One half of a wheel drive's housing in a robot vacuum cleaner. Datum: the axle, at the seam square to it; (u, v) run rearward and upward, in mm.

It holds a 6 x 4 bush on the axle, 6.65 from the seam, loaded with up to 24 N; a 2 mm gear pin at (13, 21.6); half a motor, 24.2 high, 18.3 across and 30.8 long, front at u 22.6, axis at v 11.7, with an 8 mm boss in front and terminals 8 above and below its axis behind; and half a lead socket at (45, -12.5), 5.9 across, 4.5 high and 6 long. Gears are 40.6 across on the axle, with the teeth in the other half, and 15 on the pin.

The drive swings in 4.2 mm notches at (48, -5), ending 16.6 out. At (-20, 19) it meets its upper stop and a 3 N spring of 7 mm bore. Swung down 4.8 degrees, it lands on its lower stop with the screw boss at (-23.6, -8.6), which must be 5.6 across. The bay is 30 wide.

The other half has lugs 2.5 thick, with 2.5 mm holes for 2.2 x 9.5 thread-forming screws at (-23.6, -8.6), (29, -4.9), (45, 28.3), and 1.9 mm peg holes at (-19.8, 15), (37, -4). 60,000 a year.

Everything inside is placed from the seam, so I part the mould there and let one core form all the seats. Loads are small: the bush presses on its seat with 24/(6 × 3.65) = 1.1 MPa. ABS holds its size well and costs little.

The drum is 45 mm across with a 1.5 mm wall, leaving 42 inside to match the other half, where the teeth of the 40.6 mm gear run. A 9 mm hub carries the bush in a 5.93 mm bore, as a press fit. The gear pin is pressed into a 1.97 mm hole. The motor lies in a box whose flat sides take its torque.

A 4 mm trunnion at the rear ends 16.4 mm out, inside its notch. At the nose a flat forms the upper stop, and a cone 6.3 mm wide where it leaves the flat centres the spring.

Three screw bosses, 5.6 mm across, reach 8.2 deep. Two 1.8 mm pegs line up the halves before the screws go in.

CAD program (build123d, mm):

```python
"""Gear case."""

from math import cos, dist, radians, sin
from build123d import *

THIN = 1.6
DRAFT = 1
FINE = 0.6
COVE = 0.8
ROOT = 0.5
PILOT = 1.7
CLEAR = 2.5
DRUM_D = 45
DRUM_W = 17
HUB_D = 9
HUB_END = 14.5
BAY_HALF = 15
TRUNNION_END = 16.4
AXLE_D = 4
MODULE_SOCKET = (45, -12.5)
BUSH_D = 6
BUSH_L = 4
BUSH_FACE = 6.65
GEAR_FACE = 6.5
AXLE_M, AXLE_TEETH, PINION_TEETH, IDLER_ANGLE = 0.7, 56, 16, 59
WORM_M = 0.5
WORM_TEETH = 28
WORM_PITCH_D = 5.8
IDLER_U, IDLER_V = (AXLE_M * (AXLE_TEETH + PINION_TEETH) / 2 * f(radians(IDLER_ANGLE)) for f in (cos, sin))
MOTOR_U, MOTOR_V = 22.6, IDLER_V - (WORM_M * WORM_TEETH + WORM_PITCH_D) / 2
IDLER_HOUSING = 19.4
MOTOR_L = 30.8
PIVOT = (48, -5)
SPRING_SEAT = (-20, 19)
CASE_SCREWS, CASE_PEGS, CASE_LUG, CASE_BOSS = [(-23.6, -8.6), (29, -4.9), (45, 28.3)], [(-19.8, 15), (37, -4)], 2.5, 5.6
ADD = Mode.ADD
CUT = Mode.SUBTRACT
ASIDE = Mode.PRIVATE
ARC = "arc"


def rect(x0, x1, y0, y1, r=0):
    with BuildSketch() as sketch:
        with Locations(((x0 + x1) / 2, (y0 + y1) / 2)):
            RectangleRounded(abs(x1 - x0), abs(y1 - y0), r) if r else Rectangle(abs(x1 - x0), abs(y1 - y0))
    return sketch.sketch


def disc(d, *centres):
    with BuildSketch() as sketch:
        with Locations(*(centres or [(0, 0)])):
            Circle(d / 2)
    return sketch.sketch


def outline(*points):
    """A closed outline: (x, y) is a corner, (x, y, r) a rounded corner, (x, y, ARC) a point on an arc between its neighbours."""
    if sum(a[0] * b[1] - a[1] * b[0] for a, b in zip(points, points[1:] + points[:1])) < 0:
        points = points[::-1]
    edges = [Edge.make_three_point_arc(before[:2], here[:2], after[:2]) if ARC in here else Edge.make_line(here[:2], after[:2])
             for before, here, after in zip(points[-1:] + points[:-1], points, points[1:] + points[:1]) if ARC not in after]
    with BuildSketch() as sketch:
        add(Face(Wire(edges)))
        for x, y, r in (p for p in points if len(p) == 3 and ARC not in p):
            fillet(sketch.vertices().sort_by_distance((x, y, 0))[0], r)
    return sketch.sketch


def feature(solids, mode):
    if mode is not ASIDE:
        add(solids, mode=mode)
    return solids


def drawn(sketch, z0, z1, mode=ADD, draft=DRAFT, r=0):
    """Extrudes the sketch from z0 to z1, up or down, narrowing by the draft; r rounds the edge at z1."""
    solids = [extrude(face, abs(z1 - z0), taper=draft, mode=ASIDE).solid() for face in sketch.faces()]
    if r:
        solids = [s.fillet(r, s.faces().sort_by(Axis.Z)[-1].edges()) for s in solids]
    return feature([(s if z1 > z0 else s.mirror(Plane.XY)).translate((0, 0, z0)) for s in solids], mode)


def plate(sketch, z0, z1, mode=ADD):
    """Extrudes the sketch straight, for what is thin or must fit."""
    return feature([extrude(Plane.XY.offset(min(z0, z1)) * face, abs(z1 - z0), mode=ASIDE).solid() for face in sketch.faces()], mode)


def across(sketch, x0, x1, mode=ADD):
    """Extrudes a sketch in (y, z) along x."""
    return feature([extrude(Plane.YZ.offset(min(x0, x1)) * face, abs(x1 - x0), mode=ASIDE).solid() for face in sketch.faces()], mode)


def turned(sketch, mode=ADD):
    """Revolves a sketch in (r, z) about z, starting at +y."""
    return feature(revolve(Plane.YZ * sketch, Axis.Z, mode=ASIDE).solids(), mode)


def inside_corners(part):
    """The edges along which two faces meet in a notch."""
    sides = {}
    for face in part.faces():
        for edge in face.edges():
            sides.setdefault(edge, []).append((face.normal_at(edge @ 0.5), edge % 0.5))
    return ShapeList(edge for edge, ((first, ahead), *others) in sides.items() if others and first.cross(others[0][0]).dot(ahead) < -0.7)


def cove(builder, r, where=lambda middle: True):
    """Rounds the inside corners that the piece has so far, or those whose middle passes the test."""
    fillet([edge for edge in inside_corners(builder.part) if where(edge @ 0.5)], r)


def terminal_notch(side):
    return drawn(rect(MOTOR_U + MOTOR_L - 1, MOTOR_U + MOTOR_L + 4, MOTOR_V - 9.6, MOTOR_V + 9.6), 0, side * 4.3, ASIDE, 3)[0]


def socket_seat(side):
    """The pocket of the motor's socket, and the slot for its pins."""
    u, v = MODULE_SOCKET
    return drawn(rect(u - 7, u + 0.1, v - 3, v + 1.9), 0, side * 3.05, ASIDE, 3)[0] + drawn(rect(u - 1, u + 3, v - 0.8, v + 0.8), 0, side * 1.9, ASIDE, 3)[0]


side = -1

idler, wall, half = (IDLER_U, IDLER_V), 1.5, DRUM_W / 2
low, high, room = MOTOR_V - 12.2, MOTOR_V + 12.2, DRUM_D / 2 - wall
(u, v), (socket_u, socket_v) = SPRING_SEAT, MODULE_SOCKET
with BuildPart() as case:
    turned(outline((0, 0), (DRUM_D / 2, 0), (DRUM_D / 2 - 0.15, side * half, 0.8), (0, side * half)))
    drawn(disc(IDLER_HOUSING, idler) + rect(8, MOTOR_U + 2, 5, high - 0.2), 0, side * half)
    drawn(rect(MOTOR_U - THIN, MOTOR_U + MOTOR_L + 1.7, low - THIN, high + THIN, 2.6), 0, side * 10.8, r=1.2)
    drawn(disc(HUB_D), side * half, side * HUB_END, draft=FINE)
    cove(case, ROOT, lambda p: p.X < 8)
    plate(disc(5, idler), side * half, side * 9.6)
    drawn(disc(7, PIVOT), 0, side * (BAY_HALF - 0.3), draft=FINE)
    drawn(rect(PIVOT[0] - 2.2, PIVOT[0] + 2.2, PIVOT[1], low - 1), 0, side * 9, draft=FINE)  # ties the pivot to the motor's wall
    plate(disc(4, PIVOT), side * (BAY_HALF - 0.3), side * TRUNNION_END)  # trunnion
    drawn(outline((u - 4.4, v), (u + 8, v), (u + 8, v - 1.8), (u - 2.8, v - 1.8), (u - 2.8, 9), (u - 0.3, 5.5), (u - 1.5, 0), (u - 4.4, 8)), 0, side * 6, draft=FINE)  # spring seat and upper stop
    plate(outline((u - 4, v - 1), (u + 7, v - 1), (u - 1, 6), (u - 4, 8.5)), 0, side * CASE_LUG)
    with Locations(Location((u, v - 0.5, 0), (-90, 0, 0))):
        Cone(3.3, 1.5, 5.5, 180, rotation=(0, 0, 90 + 90 * side), align=(Align.NONE, Align.NONE, Align.MIN))
    drawn(disc(4.6, CASE_PEGS[1]), 0, side * CASE_LUG)
    drawn(rect(socket_u - 5, socket_u + 1.5, socket_v - 4.3, socket_v + 3.2), 0, side * 4.5)
    drawn(rect(socket_u - 4.6, socket_u - 1, socket_v + 3, low - 1), 0, side * CASE_LUG)
    drawn(disc(CASE_BOSS, *CASE_SCREWS) + rect(-23.4, -19, -10.2, -6) + rect(27.5, 30.5, -4, -1.6) + rect(43.5, 46.5, 25, 27.5), 0, CASE_LUG if side > 0 else -8.2)
    drawn(disc(2 * room) + disc(2 * (room - IDLER_U), idler) + rect(IDLER_U, room, 0, IDLER_V), 0, side * (half - wall), CUT, r=COVE)
    drawn(rect(MOTOR_U, MOTOR_U + MOTOR_L + 0.2, low, high, 0.9), 0, side * 9.2, CUT, FINE, 0.7)
    across(disc(8.1, (MOTOR_V, 0)), MOTOR_U - 2, MOTOR_U + 1, CUT)
    add([terminal_notch(side), socket_seat(side)], mode=CUT)
    drawn(disc(3.8, PIVOT), 0, side * 13, CUT, FINE)
    drawn(disc(AXLE_D + 0.7), side * (half - wall), side * HUB_END, CUT, FINE)
    plate(disc(BUSH_D - 0.07), 0, side * (BUSH_FACE + BUSH_L), CUT)
    if side > 0:
        plate(disc(4.2, idler), GEAR_FACE + 0.2, half - wall)
        plate(disc(2.1, idler), 0, 8.1, CUT)
        plate(disc(CLEAR, *CASE_SCREWS), 0, CASE_LUG, CUT)
        plate(disc(1.9, *CASE_PEGS), 0, CASE_LUG, CUT)
    else:
        drawn(disc(5, idler), -half + 1, -2.7)
        cove(case, COVE, lambda p: dist((p.X, p.Y), idler) < 3 and p.Z > -half + 1)
        plate(disc(1.97, idler), 0, -8, CUT)
        drawn(disc(PILOT + 0.05, *CASE_SCREWS), 0, -8.2, CUT, FINE)
        drawn(disc(1.8, *CASE_PEGS), 0, 2, draft=2)

result = case.part
```
